Two of these washers sit on the stud about which a lamp's head turns, one on each side of a pair of disc springs, 12.5 mm outside and 6.2 mm inside, that press with 600 N. The lower one lies on the floor of a blackened steel fork, which turns under it. The upper one is under a lock nut.

No turning may get past them to the springs or nut. The stud is 6 mm in diameter with a flat 2 mm from its axis. The fork is a folded channel, 18 mm between its cheeks, with 2 mm radii inside the corners. Allow up to 2 mm of height for each. Nobody will oil it. 8,000 a year.

The lower washer rubs on steel, dry and under 600 N, so I make both of brass, C260, which slides on steel without picking up.

The hole is a D: 6.2 mm round, with its flat 2.1 mm from the centre, 0.1 mm clear of the stud all the way. Friction on the lower face is about 600 N × 5 mm × 0.2, or 0.6 N m, and the flat carries that into the stud before it can reach the springs.

The corner radii leave 14 mm of flat floor in the channel, and that sets the outside diameter. It still covers the whole 12.5 mm spring. The thickness is 1.5 mm, enough edge to bear on the stud's flat. The D hole and 8,000 a year point to laser cutting from sheet, then tumbling to take the burr off the rubbing face.

The model, in OpenSCAD:

```openscad
// Pan washer.

$fn = 96;

BOLT_D = 6;
STUD_FLAT = 2;
PAN_WASHER_D = 14;
PAN_WASHER_T = 1.5;
PAN_WASHER_PLAY = 0.1;

// D-shaped hole: bolt radius and flat, both with play
hole_r = BOLT_D / 2 + PAN_WASHER_PLAY;
flat_x = STUD_FLAT + PAN_WASHER_PLAY;

module d_hole() {
    intersection() {
        circle(r = hole_r);
        translate([-2 * hole_r, -2 * hole_r])
            square([2 * hole_r + flat_x, 4 * hole_r]);
    }
}

module washer() {
    linear_extrude(PAN_WASHER_T)
        difference() {
            circle(d = PAN_WASHER_D);
            d_hole();
        }
}

washer();
```
